This is the outer skin of one hollow side wall of a tilting welding table; an identical outline stands 80 mm inboard. Measure x rearward from the tilt axis and z from the floor, with the axis at z = 1,290. The bearing seat, a 30 mm pad welded between the skins, slopes up rearward at 34° with its top 83 mm below the axis; the skins end 9 mm lower, at 92 mm, where the weld runs. It brings up to 77 kN into both skins. A table of 700 mm radius, its underside 168 mm from the axis, tilts forward to 124° and must clear the wall. A leg 140 mm high enters at the bottom front, from z = 15 to 155, and a cover closes the rear at x = 1,200. Three thin leads pass at (1150, 406) and two 20 mm cables at (775, 1040) and (945, 1040). A fitter must reach clamp screws on a 48 mm radius about (540, 735). Two switches, each on two M5 screws 20 mm apart, sit 155 mm from the axis, 22° and 58° below horizontal to the rear; a cable cleat takes an M6 at (700, 800). We need 60 a year.

The outline follows from what passes and what rests on it. The top front corner is cut at 34° for the bearing seat. From its nose the front edge runs square to that slope, down to x = 385, so the tilted table clears it. A low tongue reaches forward to x = 20 over the leg.

I cut it from 10 mm S235 plate by laser, which gives outline and holes in one step and welds well. Half of 77 kN on a seat about 240 mm long is only some 16 MPa; 10 mm also gives M5 and M6 screws a full thread, so no nuts are needed inside the wall.

The three cable holes are all 40 mm, so one grommet size fits. The hand hole is 120 mm, enough for a key on the 96 mm screw circle. The switch threads are drilled only at assembly, from a jig on the pivot, so that the switches follow the axis as built.

The model, in CadQuery:

```python
"""Far wall plate, drawn lying down: x is as in the brief, y is the brief's height z, and the thickness runs inboard from the outer face at z = 0."""

from math import cos, radians, sin, tan
import cadquery as cq


def polar(r, angle, at=(0, 0)):
    return (at[0] + r * cos(radians(angle)), at[1] + r * sin(radians(angle)))


def grid(xs, ys):
    return [(x, y) for x in xs for y in ys]


AXIS_Z = 1290
AXIS = (0, AXIS_Z)
FOOT_T = 15
PLATE_T, STRIP_T, STRIP_R = 10, 8, 10
TUBE_H = 140
RAIL_X, KNEE_X, REAR_X, WALL_TOP = 20, 385, 1200, 1280
RAIL_TOP = FOOT_T + TUBE_H + STRIP_T
SEAT_ANGLE, SEAT_DROP, SEAT_NOSE = 34, 92, 138  # the wall's sloping corner, measured from the tilt axis
NOSE = polar(-SEAT_NOSE, SEAT_ANGLE, polar(SEAT_DROP, SEAT_ANGLE - 90, AXIS))
KNEE = (KNEE_X, NOSE[1] - (KNEE_X - NOSE[0]) / tan(radians(SEAT_ANGLE)))
CREST = (NOSE[0] + (WALL_TOP - NOSE[1]) / tan(radians(SEAT_ANGLE)), WALL_TOP)
CABLE_HOLE, CABLE_HOLE_D = (1150, 406), 40
WALL_CLEAT = (700, 800)
HAND_HOLE_D = 120  # a key reaches the clamp screws through it
PEDESTAL_X = 400
PEDESTAL_L = 280
SWITCH_ANGLES = (-22, -58)
SWITCH_AT = 135
SWITCH_HOLES = grid([20], [-10, 10])
SHAFT_AT = (PEDESTAL_X + PEDESTAL_L / 2, 735)
BAR_AT = (860, 1190)
BAR_LUG = 85
RETURN_HOLES = grid([BAR_AT[0] - BAR_LUG, BAR_AT[0] + BAR_LUG], [1040])

WALL = [(RAIL_X, FOOT_T), (REAR_X, FOOT_T), (REAR_X, WALL_TOP), CREST, NOSE, KNEE, (KNEE_X, RAIL_TOP), (RAIL_X, RAIL_TOP)]
SWITCH_TAPS = [polar(y, a + 90, polar(SWITCH_AT + x, a, AXIS)) for a in SWITCH_ANGLES for x, y in SWITCH_HOLES]


def corner(x, y):
    return cq.selectors.BoxSelector((x - 1, y - 1, -1), (x + 1, y + 1, PLATE_T + 1))


plate = (
    cq.Workplane("XY")
    .polyline(WALL)
    .close()
    .extrude(PLATE_T)
    .edges("|Z")
    .edges(corner(REAR_X, WALL_TOP))
    .fillet(STRIP_R + STRIP_T)
    .edges("|Z")
    .edges(corner(*KNEE) + corner(KNEE_X, RAIL_TOP))
    .fillet(STRIP_R)
)

plate = (
    plate.pushPoints([CABLE_HOLE, *RETURN_HOLES])
    .circle(CABLE_HOLE_D / 2)
    .cutBlind(PLATE_T)
    .pushPoints([SHAFT_AT])
    .circle(HAND_HOLE_D / 2)
    .cutBlind(PLATE_T)
    .pushPoints(SWITCH_TAPS)
    .circle(5 / 2)
    .cutBlind(PLATE_T)
    .pushPoints([WALL_CLEAT])
    .circle(6 / 2)
    .cutBlind(PLATE_T)
)

result = plate
```
